Cover the lower half of one side of a scissor lift's closed pack, which is 165 high, so that no hand gets at the legs while the deck is down. An equal cover comes from the opposite side, and each goes round to the middle of the ends. Two more hang upside down from the deck's tracks and cover the upper half.

Datum: the middle of the track's lower edge, on its web's outer face. The track is 520 long and 62 high. Its 6 mm web has M6 threads at x ±160, height 30, and at x 0, heights 20 and 42. There a cleat, 50 wide, 60 high and 3 thick, clamps each lower cover with M6 x 12 screws. At x ±160 nothing may stand out behind the web, where shafts run. M8 heads, 14 across, sit at height 30 and x ±76, ±124, ±194 and ±242.

The pack's midplane lies 225 behind the web. Rollers reach x ±243. Keep within 81 high, 20 outside the web, and x ±340, where a fuse must stay in reach. People lean in here, so no sharp corners. 160 a year.

One strip of S235 goes round three sides. It is laser-cut, its two corners are rolled to a radius of 40 mm outside, which keeps them blunt, and it is powder coated.

- Thickness 2.5 mm: with the 6 mm web that makes 8.5 mm, so a standard M6 x 8 screw ends 0.5 mm inside the web.
- Length 600 mm over the ends, which clears the rollers and leaves the fuse free.
- Height 80 mm, inside the 81 allowed.
- The ends stop 2 mm short of the midplane, so the two covers never touch.
- A slot 16 mm wide at height 30 lets the 14 mm screw heads through, and the skirt lies flat on the web. A second slot, 8 mm wide, runs at height 60.
- Both slots stop short of the screws and the ends, and these bridges hold the bands together.
- The 16 mm slot ends at x ±257, over the web and 8 mm past the outermost M8 heads. Round the ends it would let fingers in: no web lies behind it there, and the rollers and legs are only 57 mm inside, where ISO 13857 asks for 120 mm behind a slot this wide. The 8 mm slot asks for 20 mm, so it runs on round the ends.

CAD program (CadQuery, mm):

```python
"""Lift skirt. Lies on a track's web, in the track's frame, and goes round both corners to the middle of the ends. Its slots part it into bands."""

import cadquery as cq

CLEAR = {3: 3.4, 4: 4.5, 5: 5.5, 6: 6.6, 8: 9, 10: 11, 12: 13.5}  # ISO 273 clearance holes
FRAME_W = 450
FRAME_Y = FRAME_W / 2
TRACK_T = 6
ROLLER_D = 48
PIVOT_RISE = TRACK_T + ROLLER_D / 2
SKIRT_L, SKIRT_H, SKIRT_T, SKIRT_R, SKIRT_GAP = 600, 80, 2.5, 40, 2  # the rounded shell of the pack: two halves round each pair of tracks
# Height, width and last x of each slot. The lower one passes the M8 heads and ends over the web, to keep fingers out; the upper one runs on round the ends
SKIRT_SLOTS, SKIRT_BRIDGE, SKIRT_BRIDGE_X = [(PIVOT_RISE, 16, 257), (60, 8, SKIRT_L)], 40, 160
CLEAT_W = 50
CLEAT_SCREWS = [(0, 20), (0, 42)]
SKIRT_SCREWS = [(-SKIRT_BRIDGE_X, PIVOT_RISE), (SKIRT_BRIDGE_X, PIVOT_RISE), *CLEAT_SCREWS]


def rounded_block(length, y, radius):
    """Block from y to the middle of the ends, with its two corners at y rounded."""
    return (
        cq.Workplane("XY", origin=(0, y, 0))
        .box(length, reach - y, SKIRT_H, centered=(True, False, False))
        .edges("|Z and <Y")
        .fillet(radius)
    )


half, reach, bridge = SKIRT_L / 2, FRAME_Y - SKIRT_GAP, SKIRT_BRIDGE / 2
skirt = rounded_block(SKIRT_L, -SKIRT_T, SKIRT_R).cut(rounded_block(SKIRT_L - 2 * SKIRT_T, 0, SKIRT_R - SKIRT_T))

for z, width, last in SKIRT_SLOTS:
    near, far, first, end = CLEAT_W / 2 + 5, SKIRT_BRIDGE_X - bridge, SKIRT_BRIDGE_X + bridge, reach - bridge - width / 2
    slots = (
        cq.Workplane("XZ", origin=(0, -SKIRT_T, 0))
        .pushPoints([(side * (near + far) / 2, z) for side in (-1, 1)])
        .slot2D(far - near, width)
        .pushPoints([(side * (first + last) / 2, z) for side in (-1, 1)])
        .slot2D(last - first, width)
        .extrude(-(end + SKIRT_T))
    )
    skirt = skirt.cut(slots)
    if last > half:
        skirt = skirt.cut(cq.Workplane("YZ").moveTo(end, z).circle(width / 2).extrude(SKIRT_L, both=True))

screws = cq.Workplane("XZ").pushPoints(SKIRT_SCREWS).circle(CLEAR[6] / 2).extrude(SKIRT_T)
result = skirt.cut(screws)
```
